- Houses a spring-return piston that pushes a pad 10 mm; 6 bar, proof 8 bar.
- Datum: centre of the rear face; x runs forward along the piston's axis.
- Piston: rests at x = 2.5. Its seal suits a 10 mm bore, lies at x = 7.6 to 10, and may cross no hole or sharp edge, even at assembly.
- Return spring: 9.2 mm outside, ahead of the piston.
- End plug: 10.94 mm, 2 mm thick, from x = 32.2, held by a snap ring for an 11.4 × 1.1 mm groove.
- Two 3 mm guide pins move with the pad. Seen from the front they lie 4.2 mm left, 6.6 up and 4.2 right, 6.6 down. At rest they reach back to x = 13.
- Pad plate: its back is at x = 40 at rest.
- Seat: 9 mm below the axis, with two M4 threads at x = 26.5, 17 mm apart; screws enter from above.
- M5 air port on one side, with its 4 mm hose led along that side.
- 400 a year.

One milled block of 6061-T6, 36 × 29 × 18 mm, holds bore, guides and fixings. Bore and guide holes are cut from the front in one clamping, so they run parallel. The 10 mm bore is blind with a 2.5 mm floor, and everything loads from the front.

Ahead of x = 21.5 the bore widens to 10.6 mm for the spring, and a 30° ramp leads the seal down into its own bore. The vent opens into this wider room. The M5 port breaks in at x = 5, behind the seal, so the seal never rubs over either.

The guide holes are 3.1 mm. They leave 1.3 mm of wall to the pressurised bore, where 8 bar makes 0.8 × 5 / 1.27 = 3 MPa. Beside the fixing screws the walls fall to 0.6 mm, but no pressure acts there.

A 3 mm deep recess takes the air fitting. A groove of the same depth, 4 mm wide, guides the hose, which stands out by 1 mm.

The model, in FreeCAD:

```python
"""Cylinder body."""

import math
import FreeCAD as App
import Part
from FreeCAD import Vector

PITCH = {3: 0.5, 4: 0.7, 5: 0.8, 6: 1.0}
CORE = {3: 2.5, 4: 3.3, 5: 4.2, 6: 5.0}  # tap drills
CLEAR = {3: 3.4, 4: 4.3, 5: 5.5, 6: 6.6}  # clearance drills
LEAD = 0.5  # lead-in at bores and shaft ends
POINT = 140  # drill point
SEAL_RELIEF, SEAL_RAMP = 0.6, 30  # a seal travels through a wider bore, and down a ramp of that angle into its own
RAMP_L = SEAL_RELIEF / 2 / math.tan(math.radians(SEAL_RAMP))
PORT = 5  # M5 air ports
PIN_LEAD = 0.3
CYL_L = 36
CYL_W = 29
CYL_H = 18
CYL_SCREW = 4
CYL_SCREW_X = 26.5
CYL_SCREW_PITCH = 17
CYL_PORT_X, CYL_RECESS_W, CYL_RECESS_DEPTH, CYL_GROOVE_W = 5, 12.5, 3, 4  # a 4 mm hose lies in the groove
CYL_PORT_TAP = 6.2  # the 4.5 of full thread that ISO 16030 asks, and the tap's lead; the core hole opens behind the seal
CYL_BORE = 10
CYL_FLOOR, CYL_ROOM_X, CYL_VENT, CYL_VENT_X = 2.5, 21.5, 1.5, 22.5  # the bore is blind, and its spring room is vented
CYL_ROOM = CYL_BORE + SEAL_RELIEF
CYL_PLUG_D = 11
CYL_PLUG_L = 2
CIRCLIP_GROOVE = 11.4
CIRCLIP_SLOT = 1.1
CIRCLIP_DEPTH = 1.8
CYL_PLUG_X = CYL_L - CIRCLIP_DEPTH - CYL_PLUG_L
GUIDE_HOLE = 3.1
GUIDE_DEPTH = 24
GUIDE_PILOT, GUIDE_PILOT_DEPTH = 2.9, 25.5
GUIDES = [(-4.2, 6.6), (4.2, -6.6)]  # moved round to pass the fixing screws


def drill(shape, mouth, inward, d, depth, point=POINT):
    """A hole with its full diameter to depth, ending in the drill's point."""
    shape = shape.cut(Part.makeCylinder(d / 2, depth, mouth, inward))
    if point < 180:
        tip = d / 2 / math.tan(math.radians(point / 2))
        shape = shape.cut(Part.makeCone(d / 2, 0, tip, mouth + inward * depth, inward))
    return shape


def core_depth(size, depth):
    """The tap drill goes 1.5 pitches beyond the thread."""
    return depth + 1.5 * PITCH[size]


def tap(shape, mouth, inward, size, depth, point=POINT):
    shape = drill(shape, mouth, inward, size, depth, 180)
    return drill(shape, mouth, inward, CORE[size], core_depth(size, depth), point)


def lead_in(shape, mouth, inward, d, size=LEAD):
    return shape.cut(Part.makeCone(d / 2 + size, d / 2 - size, 2 * size, mouth, inward))


def ramp(shape, mouth, inward, bore):
    """The cone that leads a seal from the wider bore above the face into its own."""
    return shape.cut(Part.makeCone((bore + SEAL_RELIEF) / 2, bore / 2, RAMP_L, mouth, inward))


side = -CYL_W / 2
front = Vector(CYL_L, 0, 0)
back = Vector(-1, 0, 0)
body = Part.makeBox(CYL_L, CYL_W, CYL_H, Vector(0, -CYL_W / 2, -CYL_H / 2))

# Recess for the air fitting, and the groove for its hose
r = CYL_RECESS_W / 2
p1 = Vector(-CYL_PORT_X, side, -r)
p2 = Vector(CYL_PORT_X, side, -r)
p3 = Vector(CYL_PORT_X, side, r)
p4 = Vector(-CYL_PORT_X, side, r)
recess = Part.Wire([
    Part.LineSegment(p1, p2).toShape(),
    Part.Arc(p2, Vector(CYL_PORT_X + r, side, 0), p3).toShape(),
    Part.LineSegment(p3, p4).toShape(),
    Part.LineSegment(p4, p1).toShape(),
])
body = body.cut(Part.Face(recess).extrude(Vector(0, CYL_RECESS_DEPTH, 0)))
body = body.cut(Part.makeBox(CYL_L, CYL_RECESS_DEPTH, CYL_GROOVE_W, Vector(0, side, -CYL_GROOVE_W / 2)))

# From the front: plug seat, spring room and bore; no seal passes a hole or an edge
body = drill(body, front, back, CYL_PLUG_D, CYL_L - CYL_PLUG_X, 180)
body = lead_in(body, front, back, CYL_PLUG_D, PIN_LEAD)
body = body.cut(Part.makeCylinder(CIRCLIP_GROOVE / 2, CIRCLIP_SLOT, Vector(CYL_L - CIRCLIP_DEPTH, 0, 0), Vector(1, 0, 0)))
body = drill(body, front, back, CYL_ROOM, CYL_L - CYL_ROOM_X, 180)
body = drill(body, front, back, CYL_BORE, CYL_L - CYL_FLOOR, 180)
body = ramp(body, Vector(CYL_ROOM_X, 0, 0), back, CYL_BORE)
for y, z in GUIDES:
    mouth = Vector(CYL_L, y, z)
    body = drill(body, mouth, back, GUIDE_HOLE, GUIDE_DEPTH, 180)
    body = drill(body, mouth, back, GUIDE_PILOT, GUIDE_PILOT_DEPTH)
body = tap(body, Vector(CYL_PORT_X, CYL_RECESS_DEPTH - CYL_W / 2, 0), Vector(0, 1, 0), PORT, CYL_PORT_TAP)
body = drill(body, Vector(CYL_VENT_X, CYL_W / 2, 0), Vector(0, -1, 0), CYL_VENT, CYL_W / 2, 180)
for y in (-CYL_SCREW_PITCH / 2, CYL_SCREW_PITCH / 2):
    body = drill(body, Vector(CYL_SCREW_X, y, CYL_H / 2), Vector(0, 0, -1), CLEAR[CYL_SCREW], CYL_H, 180)

result = body.removeSplitter()
Part.show(result)
```
